Needed: the part that keeps a 20 mm shaft from sliding out of its two ball bearings. A rover has three such shafts, two for its suspension and one under its arm.

- The end bearing is flush with its housing. Its inner ring measures 20 mm inside and 27 mm outside; the seal and outer ring beyond that stand still.
- The shaft ends 0.5 mm inside the ring's face and has an M8 thread in its end.
- The screw has a button head 14 mm across.
- Axial load: 540 N, pulling the shaft outward. That is a tenth more than the weight of the laden rover (50 kg, 490 N), which could hang on this part if the rover is lifted on its side by one leg.
- The part turns with the shaft, up to 90° either way.
- Dry and dusty; taken off whenever a leg or the arm is removed.

The screw's 14 mm head would drop inside the 20 mm ring, so a disc has to bridge from one to the other. It is 26 mm across. That covers the inner ring almost to its edge and keeps off the seal, which stands still. The 0.5 mm lead-ins leave a 25 mm face, so the washer bears on a 2.5 mm wide band of the ring.

The hole is 9 mm for the M8 screw. Because the shaft stops 0.5 mm short, the washer presses on the ring and not on the shaft.

At 3 mm thick, 6061 is ample for 540 N, but not for an M8 screw's full tightening. The washer would then dish onto the shaft's end. So the screw is only snugged up and kept by thread locker. The washer is turned and faced.

The part in build123d (millimetres):

```python
"""End washer."""

import math
from build123d import *

CLEAR = {3: 3.4, 4: 4.5, 5: 5.5, 6: 6.6, 8: 9}
EDGE = 0.5  # lead-in chamfer
END_WASHER = 3


def rounded(points):
    """A face from corners (x, y) or (x, y, radius)."""
    spots, edges, ends = [Vector(*p[:2]) for p in points], [], []
    for k, (p, spot) in enumerate(zip(points, spots)):
        back, ahead = (spots[k - 1] - spot).normalized(), (spots[(k + 1) % len(spots)] - spot).normalized()
        radius, half = p[2] if len(p) > 2 else 0, math.radians(back.get_angle(ahead)) / 2
        ends.append([spot + way * (radius / math.tan(half)) for way in (back, ahead)])
        if radius:
            edges.append(Edge.make_three_point_arc(ends[-1][0], spot + (back + ahead).normalized() * (radius / math.sin(half) - radius), ends[-1][1]))
    edges += [Edge.make_line(a[1], b[0]) for a, b in zip(ends, ends[1:] + ends[:1]) if (a[1] - b[0]).length > 1e-6]
    return upward(Face(Wire(edges)))


def upward(face):
    return face if face.normal_at().Z > 0 else -face


def stepped(*steps):
    """A turned outline from steps (diameter, from, to), with a lead-in on each end of the piece."""
    points = [(d, z) for d, z0, z1 in steps for z in (z0, z1)]
    (d0, z0), (d1, z1) = points[0], points[-1]
    return [(d0 - 2 * EDGE, z0), (d0, z0 + EDGE), *points[1:-1], (d1, z1 - EDGE), (d1 - 2 * EDGE, z1)]


def half_section(outside, inside=None):
    """The sketch to revolve, from outlines of (diameter, z)."""
    points = outside + (inside or [(0, outside[0][1]), (0, outside[-1][1])])[::-1]
    return Plane.XZ * rounded([(d / 2, z) for d, z in points])


def turned(outside, inside=None):
    with BuildPart() as piece:
        revolve(half_section(outside, inside), Axis.Z)
    return piece.part


END_WASHER_SECTION = stepped((26, 0, END_WASHER)), [(CLEAR[8], 0), (CLEAR[8], END_WASHER)]

result = turned(*END_WASHER_SECTION)
```
